- Drives the potentiometer that reads a wrist's nod. 12 a year.
- Meshes with an acetal wheel: 72 teeth, module 0.5, 20° pressure angle, 3 mm thick, 27 mm between centres. The wheel swings 88°.
- Datum: the sensor's mounting face; distances run along its shaft.
- Sensor bushing ends at 8.8 mm. The 6.35 mm shaft ends at 17 mm.
- The wheel's teeth lie from 9.05 to 12.05 mm.
- The sensor turns through 340° and must not reach its ends.
- It must be possible to set the pinion at any angle on the shaft and lock it there.
- Torque is only the sensor's own drag. Dry, indoors.

Centres of 27 mm with a 72-tooth wheel fix 36 teeth: 0.5 x (72 + 36) / 2 = 27. The ratio of 2 turns 88° into 176°, well inside the sensor's 340°.

Length is the tight part. The teeth are 3.3 mm wide and start 8.9 mm from the datum, 0.1 mm past the bushing, so they overlap the wheel by 0.15 mm on each side. The hub follows, 13 mm across and 4.7 mm long, and ends at 16.9 mm, just within the shaft's end.

The bore is 6.4 mm. The hub's 3.3 mm wall takes an M3 set screw, which locks the pinion at any angle. It is turned from 6061 bar, hobbed and black anodised: light, and a hard dry partner for acetal. The hub is smaller than the tooth roots, so the hob runs out freely.

The part in FreeCAD (millimetres):

```python
"""Wrist pinion. Z = 0 is the end of the teeth toward the sensor, 8.9 mm from its mounting face; Z points to the shaft's end."""

import math

import FreeCAD as App
import Part
from FreeCAD import Vector

EDGE = 0.3  # lead-in chamfers
MODULE, BACKLASH, PRESSURE_ANGLE = 0.5, 0.06, 20
WRIST_PINION_TEETH = 36
WRIST_PINION_FACE = 3.3
PINION_HUB = 4.7
WRIST_PINION_HUB_D = 13


def polar(r, angle):
    return Vector(r * math.cos(math.radians(angle)), r * math.sin(math.radians(angle)), 0)


ROUND_BORE = 6.4


def gear_outline(teeth, module=MODULE):
    """Involute teeth; the first points along +X."""
    pitch_r, angle = module * teeth / 2, math.radians(PRESSURE_ANGLE)
    base_r, root_r, tip_r = pitch_r * math.cos(angle), pitch_r - 1.25 * module, pitch_r + module

    def half(r):
        roll = math.acos(min(1, base_r / r))
        return math.degrees((math.pi * module / 2 - BACKLASH) / (2 * pitch_r) + math.tan(angle) - angle - math.tan(roll) + roll)

    radii, step, edges = (max(root_r, base_r), pitch_r + 0.1 * module, tip_r), 360 / teeth, []
    for k in range(teeth):
        up = [polar(r, k * step - half(r)) for r in radii]
        down = [polar(r, k * step + half(r)) for r in radii[::-1]]
        feet = [polar(root_r, k * step + a) for a in (-half(root_r), half(root_r), step - half(root_r))]
        if base_r > root_r:
            edges.append(Part.LineSegment(feet[0], up[0]).toShape())
        edges.append(Part.Arc(*up).toShape())
        edges.append(Part.LineSegment(up[2], down[0]).toShape())
        edges.append(Part.Arc(*down).toShape())
        if base_r > root_r:
            edges.append(Part.LineSegment(down[2], feet[1]).toShape())
        edges.append(Part.LineSegment(feet[1], feet[2]).toShape())
    return Part.Face(Part.Wire(edges))


teeth = WRIST_PINION_TEETH
module = MODULE
hub_d = WRIST_PINION_HUB_D
bore = ROUND_BORE
face = WRIST_PINION_FACE
hub = PINION_HUB

body = gear_outline(teeth, module).extrude(Vector(0, 0, face))
body = body.fuse(Part.makeCylinder(hub_d / 2, hub, Vector(0, 0, face))).removeSplitter()

# Bore with a lead-in chamfer at each end
body = body.cut(Part.makeCylinder(bore / 2, face + hub + 2, Vector(0, 0, -1)))
rims = [
    e for e in body.Edges
    if isinstance(e.Curve, Part.Circle) and len(e.Vertexes) == 1 and abs(e.Curve.Radius - bore / 2) < 1e-6
]
body = body.makeChamfer(EDGE, rims)

# Radial hole through one side of the hub
body = body.cut(Part.makeCylinder(3 / 2, hub_d, Vector(0, 0, face + hub - PINION_HUB / 2), Vector(1, 0, 0)))

result = body
Part.show(result)
```
